- Removable frame under a robot vacuum's brush roller. It keeps the roller in and carpet edges out, and comes off by hand.
- Datum: roller axis; x forward, y along it, z down.
- Roller: 38 mm across. Its left bearing cap, at y −70.5 to −75.5 and flush with the head's rim, must not drop.
- Suction head: rim at z 9.3, 151 mm long, with a 5 mm recess up to z 6.5 over each of the scraper's screws. Floor at z 21 with the head pushed fully up; in use the head sinks to ride on it, and the floor is then about 18.5 mm below the roller's axis.
- Front of head: two bridges at y ±40, ahead of 10.6 mm wide gaps; rear faces at x 21.6, upper faces at z 2.4.
- Rear of head: two lips at y ±45, 14.6 mm wide, edge at x −31.5, z −3.
- Chassis opening: x −36.3 to 23.6, y ±76.3.
- Rubber scraper, 1.2 mm thick, clamped behind the roller by four 2.2 mm screws at x −22.5, y ±23.5 and ±65.
- Two 0.8 mm wires cross the mouth at y ±23.4, where the roller has no bristles.
- 100,000 a year.

Hair has to be cleared often, so the guard hooks in at the front and latches at the rear. All four catches are moulded on in ABS, which needs no loose parts.

The frame is about 2.2 mm thick. Its mouth is 30.5 mm wide and ends at y ±70.5. Beyond that the frame closes under the bearing cap, and so keeps the roller in. At the ends, cheeks arch 4 mm below the frame.

Each latch is 1.4 mm thick and bends over 12.4 mm. To clear its 0.6 mm catch it strains by 1.5 × 1.4 × 0.6/12.4² = 0.8 %, which ABS bears repeatedly. A slot 2.9 mm wide behind each latch gives a fingernail hold, and the catch lets go over a 45° ramp.

A thicker beam at the rear stiffens the frame and, with bosses above it, gives the scraper's screws 5.6 mm of depth. Each wire has 1 mm holes for its feet. A tapering gusset supports its front end, narrow enough to pass between the bristles.

The model, in CadQuery:

```python
"""Roller guard, drawn with the robot on its back: z points to the floor, and the roller's axis lies at x = -21, z = 57."""

from math import radians, tan
import cadquery as cq


def both(*points):
    """Points on the robot's right, and their twins on its left."""
    return [(x, side * y) for x, y in points for side in SIDES]


SIDES = (1, -1)  # right, left
DRAFT, LEAN = 0.6, 4  # of walls; of edges along which the halves of a mould shut on each other
BARB = 0.6
PILOT_22 = 1.75
ROLLER_X = -21
ROLLER_Z = 57
TUNNEL_R = 19.3
HEAD_Y = 75.5
HEAD_RIM_Z = 66.3
GUARD_X, GUARD_Z, GUARD_BEAM_Z, GUARD_CHEEK_Z, MOUTH_X, MOUTH_Y = (-56.3, 0.3), 68.5, 70.3, 72.5, (-35.5, -5), 70.5
GUARD_SCREWS = both((-43.5, 23.5), (-43.5, 65))
SCRAPER_X = -48
STRIP_SEAT_Z = 71.7
WIRE_Y = 23.4
WIRE_D = 0.8
WIRE_GUSSET_W, WIRE_CLINCH = (3.2, 1.4), 2.5
LATCH_X, LATCH_Y, LATCH_SLOT_W, HOOK_Y, HOOK_W = -51.5, 45, 26, 40, 10
LATCH_W = 16
LATCH_Z = 54
CATCH_Z = (59.4, 62.2)

GUARD_UNDER_Z = HEAD_RIM_Z + 0.05
LIP_X, GUARD_BOSS_Z = LATCH_X - 0.95, STRIP_SEAT_Z - 7  # the edge that a latch catches; the end of a screw's boss
WIRE_FEET = (MOUTH_X[0] - 3.6, MOUTH_X[1] + 2.3)
WIRE_TOP = GUARD_BEAM_Z + 0.5
WIRE_KNEE_X = -11

rear, front = GUARD_X

# Frame, rear beam and the cheeks that arch over the roller's ends
guard = (
    cq.Workplane("XY", origin=(0, 0, GUARD_UNDER_Z))
    .polyline([(front, -HEAD_Y), (front, HEAD_Y), (rear + 5, HEAD_Y), (rear, HEAD_Y - 4), (rear, 4 - HEAD_Y), (rear + 5, -HEAD_Y)])
    .close()
    .extrude(GUARD_Z - GUARD_UNDER_Z)
    .edges("|Z and >X")
    .fillet(1)
)
beam = (
    cq.Workplane("XZ")
    .polyline([(SCRAPER_X - 2, GUARD_Z - 1), (SCRAPER_X - 2, GUARD_Z), (SCRAPER_X - 0.2, GUARD_BEAM_Z), (MOUTH_X[0], GUARD_BEAM_Z), (MOUTH_X[0], GUARD_Z - 1)])
    .close()
    .extrude(HEAD_Y, both=True)
)
cheek_blocks = (
    cq.Workplane("XY", origin=(0, 0, GUARD_Z - 0.1))
    .pushPoints(both((-27.5, (MOUTH_Y + 1 + HEAD_Y) / 2)))
    .rect(65, HEAD_Y - MOUTH_Y - 1)
    .extrude(75 - (GUARD_Z - 0.1), taper=1)
)
cheeks = (
    cq.Workplane("XZ")
    .moveTo(-44, GUARD_Z)
    .lineTo(-37, GUARD_CHEEK_Z)
    .lineTo(ROLLER_X - 3, GUARD_CHEEK_Z)
    .threePointArc((-13, GUARD_CHEEK_Z - 1.1), (-3, GUARD_Z))
    .close()
    .extrude(HEAD_Y, both=True)
    .intersect(cheek_blocks)
)
guard = guard.union(beam).union(cheeks)

# The mouth widens by 1 degree toward the floor
mouth_h = 72 - GUARD_UNDER_Z
grow = mouth_h * tan(radians(1))
mouth = (
    cq.Workplane("XY", origin=((MOUTH_X[0] + MOUTH_X[1]) / 2, 0, 72))
    .rect(MOUTH_X[1] - MOUTH_X[0] + 2 * grow, 2 * (MOUTH_Y + grow))
    .extrude(-mouth_h, taper=1)
)
tunnel = cq.Workplane("XZ").center(ROLLER_X, ROLLER_Z).circle(TUNNEL_R).extrude(MOUTH_Y - 0.2, both=True)
guard = guard.cut(mouth).cut(tunnel)

# Two hooks at the front go in tilted; two latches at the rear let go over 45 degree ramps when a finger pulls in their slots
z, tip = LATCH_Z - 0.05, LIP_X - BARB
latch = [
    (LATCH_X + 0.7, GUARD_UNDER_Z), (LATCH_X - 0.7, GUARD_UNDER_Z), (LIP_X + 0.1, z + 0.1), (tip, z - BARB),
    (tip, z - BARB - 0.4), (LATCH_X - 0.5, z - 3), (LATCH_X + 0.45, z - 3),
]
z = CATCH_Z[0] - 0.05
hook = [
    (front - 1.6, GUARD_UNDER_Z), (front, GUARD_UNDER_Z), (front + 0.1, z), (front + 0.3 + BARB, z),
    (front + 0.3 + BARB, z - 0.9), (front + 0.3, z - 1.6), (front - 1.45, z - 1.6),
]
slots = (
    cq.Workplane("XY", origin=(0, 0, 60))
    .pushPoints(both((LATCH_X - 2.15, LATCH_Y)))
    .rect(2.9, LATCH_SLOT_W)
    .extrude(10)
)
guard = guard.cut(slots)
for profile, y, width in ((latch, LATCH_Y, LATCH_W), (hook, HOOK_Y, HOOK_W)):
    blocks = (
        cq.Workplane("XY", origin=(0, 0, GUARD_UNDER_Z))
        .pushPoints(both((ROLLER_X, y)))
        .rect(80, width)
        .extrude(50 - GUARD_UNDER_Z, taper=LEAN)
    )
    guard = guard.union(cq.Workplane("XZ").polyline(profile).close().extrude(HEAD_Y, both=True).intersect(blocks))

bosses = (
    cq.Workplane("XY", origin=(0, 0, GUARD_UNDER_Z))
    .pushPoints(GUARD_SCREWS)
    .circle(4.4 / 2)
    .extrude(GUARD_BOSS_Z - GUARD_UNDER_Z)
)
# Drafted holes for thread-forming screws, d across where the thread grips
r = PILOT_22 / 2 + 0.03
pilot = (
    cq.Workplane("XZ")
    .polyline([
        (0, GUARD_BEAM_Z), (r + 0.3, GUARD_BEAM_Z), (r, GUARD_BEAM_Z - 0.3),
        (r - (GUARD_BEAM_Z - GUARD_BOSS_Z) * tan(radians(DRAFT)), GUARD_BOSS_Z), (0, GUARD_BOSS_Z),
    ])
    .close()
    .revolve(360, (0, 0, 0), (0, 1, 0))
)
guard = guard.union(bosses)
for x, y in GUARD_SCREWS:
    guard = guard.cut(pilot.translate((x, y, 0)))

# A gusset under the front end of each wire, and holes for its feet
(root, tip), x, z = WIRE_GUSSET_W, WIRE_FEET[1] - 0.7, WIRE_TOP - WIRE_D / 2 - 0.05
gusset_block = (
    cq.Workplane("XY", origin=(0, 0, 60))
    .polyline([(x, WIRE_Y - root / 2), (x, WIRE_Y + root / 2), (WIRE_KNEE_X, WIRE_Y + tip / 2), (WIRE_KNEE_X, WIRE_Y - tip / 2)])
    .close()
    .extrude(15)
)
gusset = (
    cq.Workplane("XZ")
    .polyline([
        (x, GUARD_UNDER_Z), (x, GUARD_Z), (x - 0.9, z - 1), (WIRE_KNEE_X, z),
        (WIRE_KNEE_X, z - 1.2), (x - WIRE_CLINCH - 0.5, GUARD_UNDER_Z),
    ])
    .close()
    .extrude(HEAD_Y, both=True)
    .intersect(gusset_block)
)
guard = guard.union(gusset).union(gusset.mirror("XZ"))

wire_hole = WIRE_D + 0.2
guard = (
    guard.copyWorkplane(cq.Workplane("XY", origin=(0, 0, GUARD_BEAM_Z)))
    .pushPoints(both((WIRE_FEET[0], WIRE_Y)))
    .cskHole(wire_hole, wire_hole + 2 * 0.4, 90)
)
underside = cq.Plane(origin=(0, 0, GUARD_UNDER_Z), xDir=(1, 0, 0), normal=(0, 0, -1))
guard = (
    guard.copyWorkplane(cq.Workplane(underside))
    .pushPoints(both((WIRE_FEET[1], WIRE_Y)))
    .cskHole(wire_hole, wire_hole + 2 * 0.25, 90)
)

result = guard
```
